- Tie rod through a tool's hollow two-axis cable swivel. One nut on it clamps both axes with 6.3 kN, tightened with 8 N m.
- Heights from the point where the swivel axes cross, along the rod:
  - a rib of the lower head, with a 6 mm hole from about -14.5 to -21; the rod must key this head to the ear above it
  - the ear, threaded M8 right through, -14 to -6
  - the clamping washer's hexagon socket, 7.1 across flats, 47 to 52.5; the washer must not turn on the rod
  - the nut: M6 x 1 from 54 to 63, blind
- It goes in from above through a 19 mm bore, which it shares with five wires.
- Needed: 300 a year.

The wires need the bore, so the rod stays at 8 mm, turned from 42CrMo4. The clamp force gives 6,300 / 20.1 = 313 MPa in the M6 thread, its weakest section, which this steel carries.

A bolt head can't be put in under the ear, so the rod screws into it from above with 9 mm of M8. Below the thread a 5.7 mm dog, 6.5 long, reaches into the rib's hole. It keys the lower head to the ear and keeps the head on when the nut is slack.

At the top a hexagon, 7 across flats and 6 long, is milled on the 8 mm round from 46 to 52. It holds the washer over 5 mm, so that turning a head can't loosen the nut. The M8 thread is set in high-strength thread locker, or the washer could turn the whole rod out of the ear. The same hexagon takes a spanner when the rod is screwed in. The M6 end is 9 long and stops at 61, 2 mm short of the end of the nut's thread, so the nut always clamps before it bottoms.

The model, in build123d:

```python
"""Lock spindle, upright along z. Its dog's tip is at z = 0, which is height -20 from the point where the swivel axes cross."""

import math
from build123d import *

def length_of(steps):
    return sum(step[1] for step in steps)


DOG_HOLE = 6
STUD_D = 8
STUD_HEX = 7
STUD_HEX_L = 6
STUD = [(DOG_HOLE - 0.3, 6.5, 0.5, 0), (STUD_D, 65.5, 0.8, 0.3), (6, 9, 0, 0.6)]


def corners(steps, start=0, bore=False):
    """The corners (radius, z) of a stepped shaft or bore."""
    points, z, way = [], start, 1 if bore else -1
    for d, length, *chamfers in steps:
        r0, r1 = (v / 2 for v in (d if isinstance(d, tuple) else (d, d)))
        c0, c1 = chamfers or (0, 0)
        for point in (r0 + way * c0, z), (r0, z + c0), (r1, z + length - c1), (r1 + way * c1, z + length):
            if not points or math.dist(point, points[-1]) > 1e-6:
                points.append(point)
        z += length
    return points


def half_section(outside, inside=None, start=0):
    with BuildSketch(Plane.XZ) as section:
        with BuildLine():
            Polyline(corners(outside, start) + corners(inside or [(0, length_of(outside))], start, True)[::-1], close=True)
        make_face()
    return section.sketch


def hexagon(across_flats, turn=0):
    with BuildSketch() as section:
        RegularPolygon(across_flats / 2, 6, major_radius=False, rotation=turn)
    return section.sketch


def round_less(d, section):
    """What is milled off a round to leave a section."""
    with BuildSketch() as waste:
        Circle(d / 2)
        add(section, mode=Mode.SUBTRACT)
    return waste.sketch


def cut_section(section, z0, z1):
    extrude(section.moved(Pos(0, 0, z0)), z1 - z0, dir=(0, 0, 1), mode=Mode.SUBTRACT)


with BuildPart() as piece:
    revolve(half_section(STUD), Axis.Z)  # screwed into the ear, where a head could not be put in
    cut_section(round_less(2 * STUD_D, hexagon(STUD_HEX)), length_of(STUD[:2]) - STUD_HEX_L, length_of(STUD[:2]))

result = piece.part
```
